This link joins a robot's shoulder to its elbow. Datum: shoulder axis; z toward the elbow, x along the axis with outward negative, mm.

- Shoulder gearbox output: Ø140, face at x −124, eight M12 on Ø104, one 6 mm dowel. Its fixed housing is Ø200 up to x −95, with screw heads on that step out to Ø195 and x −103, then Ø160 up to x −119.
- Elbow gearbox output: z 630, Ø104, face at x −87, six M10 on Ø64, one 6 mm dowel. Its housing turns with the elbow, and is Ø145 up to x −81, then Ø118 up to x −82.
- Each dowel stands 4 mm proud on the screw circle, midway between two screws. An M10 grease plug in the middle of each output must stay within reach from outside.
- Two fixed stops with Ø40 buffers, 128 from the shoulder axis, at x −98 to −118; 142.5° forward and 117.5° back from upright. Meet them just past 95° forward and 70° back.
- Elbow stops: M12 threads in the elbow face, at radius 104, 165° forward, and radius 94, 158.5° back.
- A 30 mm conduit climbs the outer side.
- Peak torque: 1,500 N m at the shoulder, 610 at the elbow. Every kilogram loads the shoulder.
- 600 a year.

Low weight and a closed section call for a hollow sand casting in A356. The middle is a box 90 mm deep, with walls of 8 to 12 mm. At its upper window 1,500 N m gives about 12 MPa, so casting and stiffness set the walls.

The two gearbox faces lie 37 mm apart sideways, so the arm is cranked. Each output centres in a pilot 3 mm deep, and a radial slot takes the dowel. The screws go in from outside, through pockets of Ø126 and Ø84.

A curved lug at the shoulder, 144 mm wide, lies between radius 103 and 128. It ends 6 mm short of the Ø200 housing and meets each buffer about 1.5° past the travel.

Two windows of 52 × 70 mm in the outer side support the core and let the sand out. Their machined land takes a cover, which also carries the conduit.

CAD program (build123d, mm):

```python
"""Lower arm."""

import functools
import math
from collections import namedtuple
from build123d import *

ARM_LENGTH = 630  # J2 to J3
DRAFT = math.tan(math.radians(1.2))
STOCK = 3  # on cast faces that are machined
LEAD = 0.5  # lead-in of seats and spigots
SHEET = 3.04  # thickness of the cover and the caps
THREAD_PITCH = {3: 0.5, 4: 0.7, 5: 0.8, 6: 1, 8: 1.25, 10: 1.5, 12: 1.75}
TAP_DRILL = {3: 2.5, 4: 3.3, 5: 4.2, 6: 5, 8: 6.8, 10: 8.5, 12: 10.2}
CLEARANCE = {3: 3.4, 4: 4.5, 5: 5.5, 6: 6.6, 8: 9, 10: 11, 12: 13.5}
COUNTERBORE = {3: 6.5, 4: 8, 5: 10, 6: 11, 8: 15, 10: 18}
WAYS = {"+X": (1, 0, 0), "-X": (-1, 0, 0), "+Y": (0, 1, 0), "-Y": (0, -1, 0), "+Z": (0, 0, 1), "-Z": (0, 0, -1)}
Screws = namedtuple("Screws", "places size length grip past washer", defaults=[0, (0, 0, 0)])
SMALL_10 = (10.5, 18, 1.6)
SMALL_12 = (13, 20, 2)
Seat = namedtuple("Seat", "place d depth lead", defaults=[0])  # a round, flat-bottomed cut


def at(point, way):
    """A frame at the point whose z looks the given way."""
    return Plane(origin=point, x_dir=(0, 1, 0) if way[1] == "X" else (1, 0, 0), z_dir=WAYS[way]).location


def ring(place, circle, count, start=0):
    return [place * Rot(0, 0, start + 360 * k / count) * Pos(circle / 2, 0, 0) for k in range(count)]


def grid(place, xs, ys):
    return [place * Pos(x, y, 0) for y in ys for x in xs]


def up(place, height):
    return place * Pos(0, 0, height)


def oblong(x0, y0, x1, y1, r):
    """The four corner discs of a rounded rectangle."""
    return [(x0 + r, y0 + r, r), (x1 - r, y0 + r, r), (x1 - r, y1 - r, r), (x0 + r, y1 - r, r)]


def leaning(radius, angle):
    """Forward (-y) and up, for an angle measured forward from upright."""
    return -radius * math.sin(math.radians(angle)), radius * math.cos(math.radians(angle))


Cycloid = namedtuple("Cycloid", "d flange circle count nose_d nose spigot back out_d out out_circle out_count ratio")
J2_GEAR = Cycloid(200, 25, 182, 16, 160, 49, 156, 16, 140, 54, 104, 8, 121)
J3_GEAR = Cycloid(145, 20, 131, 16, 118, 21, 116, 34, 104, 26, 64, 6, 81)
OUT_PILOT = 3  # depth of a carrier in its link
SADDLE_T = 1.5
SADDLE_HOLES = (-24, 24)
STOP_SCREW = 12
SHORT_STOP = 16
LARGE_DOWEL = (6, 12)
DOWEL_OUT = 4
DOWEL_TRAVEL = 2
UPRIGHT_LEFT = -70
HUB_FACE = UPRIGHT_LEFT - J2_GEAR.out + OUT_PILOT
HUB_R, HUB_CHAMFER, HUB_OUTER = 100, (-164, 80), -184  # chamfer: where it starts, and the radius that it leaves
HEAD_FACE, HEAD_R, HEAD_CHAMFER, HEAD_OUTER = -84, 72, (-107, 55), -133
ARM_LAND = -233
ARM_ROWS = [  # z, outer face, inner face, half width
    (0, -178, -126, 81),
    (142, ARM_LAND - STOCK, -131, 76),
    (200, ARM_LAND - STOCK, -143, 74),
    (415, ARM_LAND - STOCK, -143, 66),
    (432, ARM_LAND - STOCK, -133, 65),
    (512, -194, HEAD_FACE + STOCK, 62),
    (ARM_LENGTH, -130, HEAD_FACE + STOCK, 57),
]
ARM_CHAMFER = 11
ARM_ROOM = [(60, -193, -137, 70), (148, -221, -140, 68), (200, -221, -152, 66), (415, -221, -152, 58), (432, -221, -143, 57), (500, -189, -108, 54), (560, -157, -108, 52)]
ARM_WINDOWS = [oblong(-26, 185, 26, 255, 16), oblong(-26, 285, 26, 355, 16)]
LUG, LUG_FACE, LUG_BORE = (72, 70, 128), -101, 206  # J2 stop: half width, bottom as cast, radius of its top
J3_STOPS = ((104, 165), (94, -158.5))  # radius, angle
HUB_INSIDE, HEAD_INSIDE = at((HUB_FACE, 0, 0), "+X"), at((HEAD_FACE, 0, ARM_LENGTH), "+X")
HUB_OUTSIDE, HEAD_OUTSIDE = at((HUB_OUTER, 0, 0), "-X"), at((HEAD_OUTER, 0, ARM_LENGTH), "-X")
J2_OUT_SCREWS = Screws(ring(at((HUB_FACE - OUT_PILOT, 0, 0), "-X"), J2_GEAR.out_circle, J2_GEAR.out_count, 22.5), 12, 40, 21, washer=SMALL_12)
J3_OUT_SCREWS = Screws(ring(at((HEAD_FACE - OUT_PILOT, 0, ARM_LENGTH), "-X"), J3_GEAR.out_circle, J3_GEAR.out_count), 10, 35, 19, washer=SMALL_10)
J2_PIN, J3_PIN = [ring(up(face, -OUT_PILOT), gear.out_circle, 1, 90)[0] for face, gear in ((HUB_INSIDE, J2_GEAR), (HEAD_INSIDE, J3_GEAR))]
HUB_CAP, HEAD_CAP, CAP_SINK = (151, 138), (105, 95), 4  # diameter, screw circle
HUB_POCKET, HEAD_POCKET, HUB_CORE_HOLE = 126, 84, 36
ARM_PILOTS = [Seat(HUB_INSIDE, J2_GEAR.out_d, OUT_PILOT, LEAD), Seat(HEAD_INSIDE, J3_GEAR.out_d, OUT_PILOT, LEAD)]
CAP_RISE = 34  # the arm's flank above a cap
CAP_SEATS = [Seat(up(face, CAP_RISE), cap[0] + 1, CAP_RISE + CAP_SINK) for face, cap in ((HUB_OUTSIDE, HUB_CAP), (HEAD_OUTSIDE, HEAD_CAP))]
ARM_POCKETS = [
    Seat(up(HUB_OUTSIDE, -CAP_SINK), HUB_POCKET, HUB_FACE - HUB_OUTER - CAP_SINK - OUT_PILOT - J2_OUT_SCREWS.grip),
    Seat(up(HEAD_OUTSIDE, -CAP_SINK), HEAD_POCKET, HEAD_FACE - HEAD_OUTER - CAP_SINK - OUT_PILOT - J3_OUT_SCREWS.grip),
]
HUB_CAP_SCREWS = Screws(ring(up(HUB_OUTSIDE, -CAP_SINK), HUB_CAP[1], 4, 45), 4, 10, SHEET)
HEAD_CAP_SCREWS = Screws(ring(up(HEAD_OUTSIDE, -CAP_SINK), HEAD_CAP[1], 4, 45), 4, 10, SHEET)
J3_STOP_SCREWS = Screws([HEAD_INSIDE * Pos(*leaning(*stop), 0) for stop in J3_STOPS], STOP_SCREW, 20, SHORT_STOP - STOP_SCREW, 9)
ARM_COVER = at((ARM_LAND, 0, 286), "-X")
ARM_COVER_HOLES = ((-39, 39), (-130, 0, 130))
ARM_COVER_SCREWS = Screws(grid(ARM_COVER, *ARM_COVER_HOLES), 5, 12, SHEET)
SADDLE_AT = (128, -92)
SADDLE_SCREWS = Screws(grid(ARM_COVER, SADDLE_HOLES, SADDLE_AT), 5, 12, SHEET + SADDLE_T)
TIE_MOUNT = at((ARM_LAND, 0, 450), "-X")
TIE_BOSS = 24
TIE_MOUNT_SCREW = Screws([TIE_MOUNT], 4, 10, 2)


def tangents(discs, inset=0):
    """Each disc (x, y, r) of an anticlockwise outline, with the angles at which the outline meets and leaves it; r < 0 is a hollow."""
    discs = [(x, y, r - inset) for x, y, r in discs]
    normals = []
    for (x0, y0, r0), (x1, y1, r1) in zip(discs, discs[1:] + discs[:1]):
        normals.append(math.atan2(y1 - y0, x1 - x0) - math.acos((r0 - r1) / math.hypot(x1 - x0, y1 - y0)))
    return [(x, y, r, normals[k - 1], normals[k]) for k, (x, y, r) in enumerate(discs)]


def outline(discs, inset=0):
    """The face that a band drawn round the discs encloses."""
    if len(discs) == 1:
        x, y, r = discs[0]
        return Face(Wire.make_circle(r - inset, Plane.XY.shift_origin((x, y, 0))))
    arcs = []
    for x, y, r, a, b in tangents(discs, inset):
        turn = (b - a) % math.tau if r >= 0 else -((a - b) % math.tau)
        arcs.append([(x + r * math.cos(t), y + r * math.sin(t)) for t in (a, a + turn / 2, b)])
    edges = []
    for arc, following in zip(arcs, arcs[1:] + arcs[:1]):
        if math.dist(arc[0], arc[2]) > 1e-6:
            edges.append(Edge.make_three_point_arc(*arc))
        edges.append(Edge.make_line(arc[2], following[0]))
    return Face(Wire(edges))


def stepped(plane, discs, levels):
    """A solid through the outline at each (height, inset) above the plane."""
    return Solid.make_loft([(plane.offset(h) * outline(discs, inset)).outer_wire() for h, inset in levels], ruled=True)


def prism(plane, discs, low, high, inset=0):
    return Solid.extrude(plane.offset(low) * outline(discs, inset), plane.z_dir * (high - low))


def drafted(parting, discs, low, high, edge=0, inset=0):
    """A prism that narrows away from the parting plane; edge rounds the ends that don't lie in it."""
    solid = stepped(parting, discs, [(h, inset + DRAFT * abs(h)) for h in sorted({low, high} | ({0} if low < 0 < high else set()))])
    ends = [h for h in (low, high) if h and (low < 0 < high or abs(h) == max(abs(low), abs(high)))]
    rims = [e for h in ends for e in solid.edges() if all(abs(parting.to_local_coords(e @ t).Z - h) < 1e-4 for t in (0, 0.5, 1))]
    return solid.fillet(edge, rims) if edge else solid


def turned(profile, place=Location()):
    """A solid of revolution about the place's z, through (radius, z) corners."""
    return Solid.revolve(Face(Wire.make_polygon([(r, 0, z) for r, z in profile])), 360, Axis.Z).moved(place)


def barrel(place, d, low, high):
    return turned([(0, low), (d / 2, low), (d / 2, high), (0, high)], place)


def sink(*seats):
    """Cuts round seats, each with its lead-in."""
    for place, d, depth, lead in seats:
        mouth = [(d / 2, -lead), (d / 2 + lead, 0), (d / 2 + lead, 0.01)] if lead else [(d / 2, 0.01)]
        add(turned([(0, -depth), (d / 2, -depth), *mouth, (0, 0.01)], place), mode=Mode.SUBTRACT)


def skim(place, discs, height):
    """Machines a flat: takes away what stands above the place, within the outline."""
    add(prism(Plane(place), discs, 0, height), mode=Mode.SUBTRACT)


def drill(places, d, depth, above=0):
    add([barrel(place, d, -depth, above) for place in places], mode=Mode.SUBTRACT)


def thread_depth(screws):
    return math.ceil(screws.length - screws.grip + 2 * THREAD_PITCH[screws.size]) + screws.past


def drill_depth(screws):
    return thread_depth(screws) + math.ceil(2 * THREAD_PITCH[screws.size])


def tap(*patterns):
    """Tapped holes, with the tap drill's run-on."""
    for s in patterns:
        major, minor, full, deep = s.size / 2, TAP_DRILL[s.size] / 2, thread_depth(s), drill_depth(s)
        profile = [(0, 0.5), (0, -deep - 0.364 * minor), (minor, -deep), (minor, -full), (major, -full), (major, 0.5)]
        add([turned(profile, place) for place in s.places], mode=Mode.SUBTRACT)


def clear(screws, counterbore=0):
    """Clearance holes through what the screws clamp, counterbored so far above their heads' seats."""
    seats = [up(place, screws.grip) for place in screws.places]
    drill(seats, CLEARANCE[screws.size], screws.grip + 1, 1)
    if counterbore:
        drill(seats, COUNTERBORE[screws.size], 0, counterbore)


def dowel_slot(place, dowel, depth=DOWEL_OUT + 1):
    """A slot along the place's x."""
    add(prism(Plane(place), [(-DOWEL_TRAVEL / 2, 0, dowel[0] / 2), (DOWEL_TRAVEL / 2, 0, dowel[0] / 2)], -depth, 0), mode=Mode.SUBTRACT)


ARM_PARTING = Plane.XZ


def arm_section(z, outer, inner, half):
    """Chamfered toward the outside, with draft from the middle."""
    ridge, c = DRAFT * half, ARM_CHAMFER
    side = [(outer + 3, -half + c + 1, 3), (outer + c + 1, -half + 3, 3), (inner - 4, -half + 4, 4)]
    return (Plane.XY.offset(z) * outline([(outer - ridge, 0, 0), *side, (inner + ridge, 0, 0), *[(x, -y, r) for x, y, r in side[::-1]]])).outer_wire()


def arm_hub(z, face, radius, chamfer, outer):
    """A hub with its chamfer, and draft on both ends."""
    inner, (start, rest) = face + STOCK + 2, chamfer
    with BuildPart() as hub:
        add(turned([(0, inner), (radius, inner), (radius, start), (rest + (rest - radius) * 2 / (start - outer), outer - 2), (0, outer - 2)], at((0, 0, z), "+X")))
        add(drafted(ARM_PARTING, oblong(outer - 1, z - 200, inner - 0.1, z + 200, 10), -120, 120), mode=Mode.INTERSECT)
    return hub.part


@functools.cache
def arm_blank():
    hubs = [arm_hub(0, HUB_FACE, HUB_R, HUB_CHAMFER, HUB_OUTER), arm_hub(ARM_LENGTH, HEAD_FACE, HEAD_R, HEAD_CHAMFER, HEAD_OUTER)]
    tie = TIE_MOUNT.position.Z
    with BuildPart() as lug:
        add(drafted(ARM_PARTING, oblong(HUB_FACE - 20, LUG[1], LUG_FACE, LUG[2] + 10, 4), -LUG[0], LUG[0], 2))
        add(barrel(HUB_INSIDE, 2 * LUG[2], -30, 30), mode=Mode.INTERSECT)
    with BuildPart() as blank:
        add(Solid.make_loft([arm_section(*row) for row in ARM_ROWS], ruled=True))
        add(hubs)
        add(lug.part)
        add(drafted(ARM_PARTING, oblong(ARM_LAND - STOCK, tie - TIE_BOSS / 2, ARM_LAND + 20, tie + TIE_BOSS / 2, 2), -TIE_BOSS / 2, TIE_BOSS / 2, 1.5))
    return blank.part


@functools.cache
def arm_rooms(past=0):
    """The hollow of the arm with its windows, and the screw pockets of hub and head."""
    with BuildPart() as hollow:
        add(Solid.make_loft([(Plane.XY.offset(z) * outline(oblong(outer, -half, inner, half, 8))).outer_wire() for z, outer, inner, half in ARM_ROOM], ruled=True))
        add(barrel(HUB_INSIDE, 2 * HUB_R - 30, -150, 0), mode=Mode.SUBTRACT)
        add([prism(Plane.YZ, window, ARM_LAND - STOCK - 2 - past, ARM_LAND + 20) for window in ARM_WINDOWS])
    pockets = []
    for pocket, pilot in zip(ARM_POCKETS, ARM_PILOTS):
        r, hole, floor = pocket.d / 2 - STOCK, HUB_CORE_HOLE / 2, STOCK - pocket.depth
        far = pocket.place.position.X - pilot.place.position.X - STOCK - 2 - past
        pockets.append(turned([(0, CAP_RISE + past), (r, CAP_RISE + past), (r, floor), (hole, floor), (hole, far), (0, far)], pocket.place))
    return hollow.part, *pockets


ARM_SKIMS = {
    "hub": (HUB_INSIDE, [(0, 0, LUG_BORE / 2)], LUG_FACE - HUB_FACE + 1),
    "head": (HEAD_INSIDE, oblong(-82, -140, 82, 82, 10), STOCK + 3),
    "cover": (ARM_COVER, oblong(-85, -182, 85, 165, 10), STOCK + 3),
}

with BuildPart() as arm:
    add(arm_blank())
    add(arm_rooms(1), mode=Mode.SUBTRACT)
    for flat in ARM_SKIMS.values():
        skim(*flat)
    sink(*ARM_PILOTS, *CAP_SEATS, *ARM_POCKETS)
    clear(J2_OUT_SCREWS)
    clear(J3_OUT_SCREWS)
    tap(HUB_CAP_SCREWS, HEAD_CAP_SCREWS, J3_STOP_SCREWS, ARM_COVER_SCREWS, SADDLE_SCREWS, TIE_MOUNT_SCREW)
    dowel_slot(J2_PIN, LARGE_DOWEL)
    dowel_slot(J3_PIN, LARGE_DOWEL)

result = arm.part
```
